- Hub of a soft wheel that backs a sealed plastic seam while a roller embosses it or type prints on it. Two per machine, 1,200 a year.
- Datum: the seam's middle height on the wheel's vertical axis, z up.
- A silicone tyre, 65.8 mm outside, 54 inside and 18 high, is cured onto it, centred on z 0.
- The 12 mm shaft comes from above and ends at z -0.5. Its 4 x 4 x 12 key has straight sides from z 3 to z 11. The screw and washers in its end stand 6.1 mm high.
- The lower bearing's inner ring has its face at z 15 and is about 18 mm across; the outer ring stands still.
- Load: up to 135 N against the tyre. A jam can put 9.8 N m on the shaft before a shear pin breaks.
- Room: a belt runs underneath at z -11.

The hub has to carry the tyre, take the key's torque and keep its end screw away from the belt below. It is turned from aluminium 6061-T6, which cuts quickly and bears the curing heat, and the keyway is broached.

- The rim is 54 mm in diameter and 18 high, the tyre's full seat.
- From below it is dished 44 mm wide and 8 deep. The screw and washers need 6.1 mm, so they stay inside the wheel and the belt passes 2 mm under the rim.
- The dish's floor lies at z -1, half a millimetre below the shaft's end, so the screw clamps the hub up against the bearing.
- A boss 18 mm in diameter rises 6 mm to the bearing and touches only the inner ring.
- The web is 10 mm thick. In a jam the key presses with 9,800 / 6 = 1,630 N. On the 6 mm of its straight side that lies in the web, 1.5 mm high, that is 181 N/mm², under the alloy's yield of about 275.

The model, in CadQuery:

```python
"""Silicone hub."""

import cadquery as cq

KEY_DEPTH = {3: (1.8, 1.4), 4: (2.5, 1.8), 5: (3, 2.3)}  # DIN 6885: in the shaft, in the hub
AXLE_D = 12
RING_FACE_D = 18
SEAL_Z = 1000
WHEEL_H = 18
SEAT_Z = 1015
HUB_Z = 999
WHEEL_BORE = AXLE_D
WHEEL_KEY = 4
DISHES = {"driving": 48, "silicone": 44, "print": 35}  # round the end screws
TYRE_BORE = 54


def keyway(d, width):
    """A key's groove through a hub along z, toward +x."""
    return cq.Workplane("XY").box(d / 2 + KEY_DEPTH[width][1], width, 200, centered=(False, True, True))


recess = DISHES["silicone"]

hub, top = HUB_Z - SEAL_Z, SEAT_Z - SEAL_Z
wheel = (
    cq.Workplane("XZ")
    # dish
    .moveTo(WHEEL_BORE / 2, hub)
    .lineTo(recess / 2 - 1, hub)
    .tangentArcPoint((recess / 2, hub - 1), relative=False)
    .lineTo(recess / 2, -WHEEL_H / 2)
    # rim
    .lineTo(TYRE_BORE / 2, -WHEEL_H / 2)
    .lineTo(TYRE_BORE / 2, WHEEL_H / 2)
    # boss
    .lineTo(RING_FACE_D / 2, WHEEL_H / 2)
    .lineTo(RING_FACE_D / 2, top)
    .lineTo(WHEEL_BORE / 2, top)
    .close()
    .revolve(360, (0, 0, 0), (0, 1, 0))
    .cut(keyway(WHEEL_BORE, WHEEL_KEY))
)

result = wheel
```
